- Closes the service opening at the back of a machine table that houses mains electrics. It comes off for service.
- Datum: the table's middle, at workshop floor level.
- The opening is 360 mm wide. Inside, the table's floor ends at height 81 and its deck begins at 692.
- Flat sheet wall on both sides, out to 258 from the middle. Its outer face is 298 behind the middle.
- M4 threads in that wall, 190 either side, at heights 115, 387 and 660.
- An earth lead is bolted on with M4, 140 left of the middle as seen from the table's front, at height 230.
- A fan low in a side wall has an open ring of 36 to 88 mm diameter. The door must pass air high up, through at least twice that area.
- No gap may exceed 12 mm, to keep fingers out.
- Indoor use, rough handling; 150 a year.

The door only has to cover, ventilate and carry an earth lead, so a flat sheet of 1.2 mm DC01 will do. It is laser cut and powder coated, with the earth point left bare.

It is 400 mm wide, lapping the wall by 20 mm each side, which puts the six screws in the middle of the lap. It runs from 90 to 685 mm high. That leaves slits of 9 mm over the floor and 7 mm under the deck, both below the 12 mm limit.

The fan's ring has 5,060 mm² open. I cut 26 slots, each 96 × 6 mm, in two columns between heights 467 and 653, where warm air collects. Together they give about 14,800 mm², nearly three times the fan's area. The 9 mm webs between them keep the sheet stiff. All screw holes are 4.5 mm for M4.

CAD program (CadQuery, mm):

```python
"""Rear door."""

import cadquery as cq


def both(half, middle=0):
    return middle - half, middle + half


def grid(us, vs):
    return [(u, v) for u in us for v in vs]


CLEARANCE = {3: 3.4, 4: 4.5, 5: 5.5, 6: 6.6, 8: 9, 10: 11, 12: 13.5}
TABLE_D = 596
SKIN_T = 1.2
DOOR_W, DOOR_LAP, DOOR_Z = 360, 20, (90, 685)
DOOR_SCREWS = grid(both(DOOR_W / 2 + DOOR_LAP / 2), (115, 387, 660))
DOOR_EARTH_AT = (-140, 230)


levels = TABLE_D / 2, TABLE_D / 2 + SKIN_T
outside = cq.Workplane("XZ", origin=(0, levels[1], 0))

door = (
    cq.Workplane("XY", origin=(0, levels[0], DOOR_Z[0]))
    .box(DOOR_W + 2 * DOOR_LAP, SKIN_T, DOOR_Z[1] - DOOR_Z[0], centered=(True, False, False))
    .edges("|Y")
    .fillet(5)
    .copyWorkplane(outside)
    .pushPoints(DOOR_SCREWS + [DOOR_EARTH_AT])
    .circle(CLEARANCE[4] / 2)
    .cutBlind(SKIN_T)
    .copyWorkplane(outside)
    .pushPoints(grid(both(60), range(470, 651, 15)))
    .slot2D(2 * 45 + 6, 6)
    .cutBlind(SKIN_T)
)

result = door
```
